- Carries the slack return run of a plastic conveyor chain, upside down, on the face that packs stand on.
- Turns on a steel bar 16 mm in diameter, between two steel walls 126 mm apart.
- Measured from the bar's axis: the chain's face passes 12.7 mm above, and along each wall a frame flange lies 15 mm below, joined to it by a bend of 2 mm inside radius.
- The chain is 114 mm wide, weighs about 1 kg/m and runs at 0.29 m/s. Supports are at most 325 mm apart; allow 5 N on each.
- Wet, without grease, from 0 °C to an 80 °C rinse.
- 400 a year.

With 5 N to carry, the roller needs no ball bearing. A plain sleeve of acetal runs wet on steel without grease and is kind to the chain's carrying face. It is turned from rod: drilled through, faced and chamfered.

The outside is 25 mm. That brings its top to the chain's line, within about 0.3 mm, and leaves 2.4 mm over the flange. At 0.29 m/s it turns at about 220 rpm.

The bore is 16.25 mm. Cooling to 0 °C takes only about 0.03 mm of that play.

At 124 mm long it supports the chain's full width and is held endways by the walls, so it needs no collars. An 80 °C rinse lengthens it by about 0.7 mm more than the frame. The bends at the flanges begin 13 mm below the bar's axis, just lower than the roller reaches, so only the walls limit its length. At 125 mm they would leave 1 mm of end play, of which about 0.3 mm stays when hot, and acetal that is always wet can swell by as much. At 124 mm about 1.3 mm stays free when hot, and about 1 mm once it has swollen too.

The part in build123d (millimetres):

```python
"""Return roller."""

from build123d import *

BREAK = 0.5
SIDE_X = 65
SIDE_T = 2
BAR_D = 16
BAR_L = 2 * (SIDE_X - SIDE_T)
ROLLER_D = 25
ROLLER_BORE, ROLLER_L = BAR_D + 0.25, BAR_L - 2  # its ends clear the walls, even when hot and swollen
Z = Vector(0, 0, 1)
CUT = Mode.SUBTRACT
UP = (Align.CENTER, Align.CENTER, Align.MIN)


def facing(point, way, x_dir=None):
    """A place at point whose z runs along way."""
    return Plane(point, x_dir=x_dir, z_dir=way).location


def boss(d, start, way, length, mode=Mode.ADD):
    with Locations(facing(start, way)):
        Cylinder(d / 2, length, align=UP, mode=mode)


def bore(d, start, way, length):
    boss(d, start, way, length, CUT)


d = ROLLER_D
hole = ROLLER_BORE
length = ROLLER_L

with BuildPart() as part:
    Cylinder(d / 2, length, align=UP)
    chamfer(part.edges().filter_by(GeomType.CIRCLE), BREAK)
    bore(hole, (0, 0, 0), Z, length)

result = part.part
```
